A round plastic drum covers a robot's forearm, and customers want to clamp a bundle of their own just beyond its mouth. The drum is ABS, 4 mm thick and 300 mm outside. Along one straight line it has three holes for M6 screws put in from inside, at 64, 92 and 188 mm behind the clamp's centre. The drum ends 48 mm behind that centre.

The clamp's foot is 94 mm across the bundle and 48 mm along it, with two M6 screws 80 mm apart. Design what joins clamp and drum. Allow 100 N at the clamp. Spatter and dust. Each robot has two of these, so 2,000 a year.

A flat plate on a round drum touches along one line, so width matters. At 28 mm wide its edges stand only 14²/300 = 0.65 mm off the plastic, which the screws can live with; a plate as wide as the clamp would stand off by over 7 mm. The tail is therefore 28 mm wide, and the plate widens to 100 mm only beyond the drum's mouth, where the clamp sits.

It is 224 mm long and 6 mm thick. All five holes are tapped M6 in the plate itself, so no nuts are needed inside the drum or under the clamp. The weakest place is the front drum screw, 64 mm from the load: 6.4 N m on the 22 mm beside the hole gives 48 MPa, little for S235.

With no bends, laser cutting and tapping finish the shape. Zinc plating protects it.

The model, in build123d:

```python
"""Horn plate. Carries a clamp for the user's lines at the mouth of the drum.

x runs along the drum toward its mouth: the clamp's centre is at x = 800, and the drum ends at x = 752.
The face at z = 0 lies on the drum, and the clamp stands on the other.
"""

import math
from collections import namedtuple
from build123d import *

def polar(radius, angle, centre=(0, 0)):
    return (centre[0] + radius * math.cos(math.radians(angle)), centre[1] + radius * math.sin(math.radians(angle)))


BRACKET_T = 6
HORN_SCREWS = (612, 708, 736)
HORN_CLAMP_X = 800
Clamp = namedtuple("Clamp", "bore height pitch length wall")
CLAMPS = {"small": Clamp(43, 31, 68, 44, 6), "large": Clamp(52, 31, 80, 48, 7)}


def spot(axis, u, v, h):
    return Vector(*{"X": (h, u, v), "Y": (u, h, v), "Z": (u, v, h)}[axis])


def across(axis, h):
    return Plane(spot(axis, 0, 0, h), spot(axis, 1, 0, 0), spot(axis, 0, 0, -1 if axis == "Y" else 1))


def outline(corners):
    """A sketch through corners (u, v); a third number rounds the corner, or chamfers it if negative."""
    points, ends, edges = [Vector(*c[:2]) for c in corners], [], []
    for k, (point, corner) in enumerate(zip(points, corners)):
        size = corner[2] if len(corner) > 2 else 0
        back, on = (points[k - 1] - point).normalized(), (points[(k + 1) % len(points)] - point).normalized()
        half = math.radians(back.get_angle(on)) / 2
        leg = size / math.tan(half) if size > 0 else -size
        crown = point + (back + on).normalized() * (size / math.sin(half) - size) if size > 0 else None
        ends.append((point + back * leg, crown, point + on * leg))
    for (start, crown, end), following in zip(ends, ends[1:] + ends[:1]):
        if (end - start).length > 1e-6:
            edges.append(Edge.make_line(start, end) if crown is None else Edge.make_three_point_arc(start, crown, end))
        if (following[0] - end).length > 1e-6:
            edges.append(Edge.make_line(end, following[0]))
    return Face(Wire(edges))


def disc(d, at=(0, 0)):
    return Face(Wire.make_circle(d / 2, Plane((*at, 0))))


def mirrored(corners):
    """Corners on one side of the u axis, and their images on the other."""
    return [*corners, *((u, -v, *rest) for u, v, *rest in corners[::-1])]


def slab(axis, sketch, h0, h1, mode=Mode.ADD):
    faces = sketch if isinstance(sketch, list) else sketch.faces()
    extrude([across(axis, h0) * face for face in faces], abs(h1 - h0), dir=spot(axis, 0, 0, h1 - h0).normalized(), mode=mode)


def pocket(axis, sketch, h0, h1):
    slab(axis, sketch, h0, h1, Mode.SUBTRACT)


def bored(axis, points, d, h0, h1):
    pocket(axis, [disc(d, point) for point in points], h0, h1)


def clamp_size(name):
    """Which of the two clamp sizes a place on the robot takes; the horn plate has the large one."""
    return "large" if name in ("large", "base sleeve", "wrist dress", "gun dress", "horn") else "small"


def clamp_holes(name, at, turn=0):
    """The two screws of a cable clamp whose bundle runs at the angle turn."""
    return [polar(CLAMPS[clamp_size(name)].pitch / 2, turn + side, at) for side in (90, -90)]


with BuildPart() as plate:
    slab("Z", outline(mirrored([(HORN_SCREWS[0] - 12, -14, 4), (HORN_CLAMP_X - 44, -14, 10), (HORN_CLAMP_X - 24, -50, 6), (HORN_CLAMP_X + 24, -50, 6)])), 0, BRACKET_T)
    bored("Z", [(x, 0) for x in HORN_SCREWS] + clamp_holes("horn", (HORN_CLAMP_X, 0)), 6, 0, BRACKET_T)

result = plate.part
```
